This piece covers a cleaning robot's two brush rollers and leads their dirt to the bin. x counts from the centreline, y rearward from the front roller's axis, z from the floor.

1. Rollers: 35 mm across, axes at y 0 and 35.5, z 17.5. They turn against each other and sweep the dirt up between them.
2. Motor above: 27.7 mm across, axis y 18.9, z 52.5, from x 32 to 70.
3. End pieces lie on planes x -80 and 70, with 2.5 mm holes at (y, z) = (-15, 35) and (52, 46).
4. Bin opening: x -70 to 60, z 36 to 48.5, in a face at y 60 with a 2 mm seal.
5. Guard below: barbs at the rear, 10 mm wide, x -30 and 20, z 24 to 32; at the front, 6 mm wide, x -75.5 and 65.5, z 18.2 to 21.
6. The head (3 N) rises at least 7 mm under a deck at z 59, whose opening at x 24 to 88, y -11 to 37 lets the motor through. The head hangs through 7.4 mm holes at (x, y) = (-66, 4), (12, 4), (-66, 49), (52, 49), on seats at z 60.5, and may sink 1.5 mm.
7. 50,000 a year.

The section follows its neighbours. In front, the inside is an arc of 18.45 mm radius round the roller, 0.95 mm off the bristles. Dirt comes up between the rollers; what the front one carries on over its top goes down this narrow gap to the floor and is swept up again. The roof stays flat at 38.2 mm under the motor, then slopes up behind it; both clear the can by about 0.4 mm. Behind the slope the hood rises to 51.5 mm. That makes a chamber high enough for the 130 x 12.5 mm mouth and leaves 7.5 mm of lift under the deck.

Four 5 mm posts pass through the deck to z 62. Screws and washers on them let the head sink by 1.5 mm before they reach their seats.

ABS with 2.2 mm walls is stiff enough for a 3 N head. It is injection moulded and opens downward. Slides form the end screw holes and front notches, and others the mouth and the two latch windows in the rear wall. Through those windows a finger can reach the guard's latches.

CAD program (build123d, mm):

```python
"""Hood."""

import functools
from math import acos, atan2, cos, degrees, dist, radians, sin
from build123d import *

def polar(r, angle, centre=(0, 0)):
    return (centre[0] + r * cos(radians(angle)), centre[1] + r * sin(radians(angle)))


DRAFT = 0.6
SMALL_PILOT = 1.7
SMALL_BOSS = 4.6
DECK = 59
HEAD_X, HEAD_Y, HEAD_UNDER, HOOD_REAR, HOOD_WALL = (-80, 70), (-20.8, 58.3), 13, 51.5, 2.2
BRUSH_D = 35
HOOD_ROOF = BRUSH_D + 1 + HOOD_WALL
HOOD_SLOPE = (23, 44)
END_SCREWS = [(-15, 35), (52, 46)]
GUARD_BARS = (-30, 20)
MOUTH = (-70, 60, 36, 48.5)
HEAD_DROP = 1.5
HANGER_SEAT = DECK + 1.5
HOOD_POSTS, HANGER_TOP = [(-66, 4), (-66, 49), (12, 4), (52, 49)], HANGER_SEAT + HEAD_DROP
GUARD_LATCH_W = 10
GUARD_LATCH_Z = (24, 32)
DETENTS, DETENT_W, DETENT_Z = (HEAD_X[0] + 4.5, HEAD_X[1] - 4.5), 6, (18.2, 21)


def discs(d, *at):
    with BuildSketch() as s:
        with Locations(*(at or [(0, 0)])):
            Circle(d / 2)
    return s.sketch


def polygon(points, r=0):
    if sum(a[0] * b[1] - b[0] * a[1] for a, b in zip(points, [*points[1:], points[0]])) < 0:
        points = points[::-1]
    with BuildSketch() as s:
        Polygon(*points, align=None)
        if r:
            fillet(s.vertices(), r)
    return s.sketch


def rect(x0, x1, y0, y1, r=0):
    return polygon([(x0, y0), (x1, y0), (x1, y1), (x0, y1)], r)


def outline(*steps):
    """A closed outline. A step is a corner, or a pair: a point on an arc and the arc's end."""
    edges, here = [], steps[0]
    for step in steps[1:]:
        arc = isinstance(step[0], tuple)
        edges.append(Edge.make_three_point_arc(here, *step) if arc else Edge.make_line(here, step))
        here = step[1] if arc else step
    if dist(here, steps[0]) > 1e-6:
        edges.append(Edge.make_line(here, steps[0]))
    face = Face(Wire(edges))
    return Sketch([face if face.normal_at().Z > 0 else -face])


def belt(*rounds):
    """The taut outline round circles (centre, radius), given anticlockwise."""
    ways = [degrees(atan2(b[1] - a[1], b[0] - a[0]) - acos((ra - rb) / dist(a, b))) for (a, ra), (b, rb) in zip(rounds, [*rounds[1:], rounds[0]])]
    steps = []
    for k, (centre, r) in enumerate(rounds):
        sweep = (ways[k] - ways[k - 1]) % 360
        steps += [polar(r, ways[k - 1], centre), (polar(r, ways[k - 1] + sweep / 2, centre), polar(r, ways[k], centre))]
    return outline(*steps)


def slot(a, b, d):
    return belt((a, d / 2), (b, d / 2))


def faces_of(sketch):
    return [face for part in (sketch if isinstance(sketch, list) else [sketch]) for face in part.faces()]


def drawn(sketch, z0, z1, draft=DRAFT):
    """Prisms from the sketch at z0 that narrow by the draft toward z1."""
    prisms = []
    for face in faces_of(sketch):
        prism = Solid.extrude(face if face.normal_at().Z > 0 else -face, (0, 0, z1 - z0))
        if draft:
            walls = [f for f in prism.faces() if abs(f.normal_at().Z) < 0.5]
            prism = prism.draft(walls, Plane((0, 0, 0), z_dir=(0, 0, z1 - z0)), draft)
        prisms.append(prism.moved(Pos(0, 0, z0)))
    return prisms


def pad(sketch, z0, z1, draft=DRAFT, on=Plane.XY, mode=Mode.ADD):
    add([on.location * prism for prism in drawn(sketch, z0, z1, draft)], mode=mode)


def pocket(sketch, z0, z1, draft=DRAFT, on=Plane.XY):
    pad(sketch, z0, z1, draft, on, Mode.SUBTRACT)


def pilots(d, at, mouth, floor):
    """Cored holes for tapping screws."""
    pocket(discs(d + 0.06 * (abs(floor - mouth) > 8), *at), mouth, floor, DRAFT * (abs(floor - mouth) > 3))


def piece(make):
    return functools.cache(make)


def hood_section(inset=0):
    """Across the rollers: x is the robot's y, y the height."""
    (y0, y1), i = HEAD_Y, inset
    r, low = -y0 - 0.15 - i, HEAD_UNDER - bool(i)
    centre = (0, HOOD_ROOF - i - r)
    return outline((y0 + i, low), (y1 - i, low), (y1 - i - 0.5, HOOD_REAR - i), (HOOD_SLOPE[1] + i / 3, HOOD_REAR - i), (HOOD_SLOPE[0] + i / 3, HOOD_ROOF - i), (0, HOOD_ROOF - i),
                   (polar(r, 134, centre), polar(r, 178.5, centre)))


def hood_rear_ports():
    """The mouth, and the windows of the guard's latches."""
    x0, x1, z0, z1 = MOUTH
    ports = [rect(x0, x1, z0, z1, 2), *[rect(x - GUARD_LATCH_W / 2 - 1, x + GUARD_LATCH_W / 2 + 1, *GUARD_LATCH_Z) for x in GUARD_BARS]]
    return [Plane.XZ.location * port for port in drawn(ports, -HEAD_Y[1] - 1, 3.2 - HEAD_Y[1], 0)]


def hood_end_holes(side):
    """Two screw holes, and the notch for one of the guard's detents."""
    end, notch = HEAD_X[side > 0], rect(HEAD_Y[0] - 1, HEAD_Y[0] + 3.5, *DETENT_Z)
    return [Plane.YZ.location * hole for hole in drawn(discs(SMALL_PILOT, *END_SCREWS), end, end - side * 6.5, 0) + drawn(notch, end, DETENTS[side > 0] - side * (DETENT_W / 2 + 0.5))]


@piece
def make_hood():
    (x0, x1), (front, rear) = HEAD_X, END_SCREWS
    with BuildPart() as p:
        pad(hood_section(), x0, x1, 0, Plane.YZ)
        for end, way in ((x0, 1), (x1, -1)):
            pad(slot(front, (front[0], front[1] - 5), SMALL_BOSS), end, end + 8 * way, 0, Plane.YZ)
        for z, at in ((HOOD_ROOF, HOOD_POSTS[::2]), (HOOD_REAR, HOOD_POSTS[1::2])):
            pad(discs(SMALL_BOSS + 0.4, *at), z - 1.5, HANGER_TOP)
            pilots(SMALL_PILOT, at, HANGER_TOP, HANGER_TOP - 10)
        pad(hood_section(HOOD_WALL), x0, x1, 0, Plane.YZ, Mode.SUBTRACT)
        for end, way in ((x0, 1), (x1, -1)):
            pad(slot(rear, (rear[0], HOOD_REAR), SMALL_BOSS) & rect(0, 100, 0, HOOD_REAR - 1), end, end + 8 * way, 0, Plane.YZ)
        add([*hood_rear_ports(), *hood_end_holes(1), *hood_end_holes(-1)], mode=Mode.SUBTRACT)
    return p.part


result = make_hood()
```
